Design the cushion that holds a rover's battery without rattle. The pack weighs 2.65 kg and is pushed up by hand into a moulded pocket, then shut in by a hatch.

- The pack measures 184 x 96 mm in plan.
- Gaps to fill: 4.5 mm below the pack, 4.5 mm above it, and 4.3 mm at each long side near the top.
- The side walls lean 2°, so the side gap is 6.7 mm at the mouth where the pack enters.
- Two cushions go below, two above and two at each long side. One design should serve all places.
- One person must be able to push the pack in and pull it out.
- Vibration from rough ground, damp, summer heat.
- 1,600 a year.

One thickness has to suit gaps of 4.3 to 4.5 mm and still pass the mouth. At 6 mm free, the pad enters the 6.7 mm mouth untouched and is squeezed by 25 to 28 % only as the pack reaches home. The wall's lean does the leading in.

Soft closed-cell foam is chosen because it doesn't soak up water. Each pad is a strip of 10 x 60 mm. That small area keeps the force to roughly 20 N a pad, to be checked with the chosen foam grade, so a hand can still push the pack in.

The corners are rounded to 3 mm, so they don't lift as the pack slides in. The sheet is self-adhesive and cut on a steel-rule die, which makes eight alike pads cheap and needs no fasteners.

CAD program (CadQuery, mm):

```python
"""Battery pad."""

import cadquery as cq

PAD = (10, 60)
PAD_T = 6

result = (
    cq.Workplane("XY")
    .rect(*PAD)
    .extrude(PAD_T)
    .edges("|Z")
    .fillet(3)
)
```
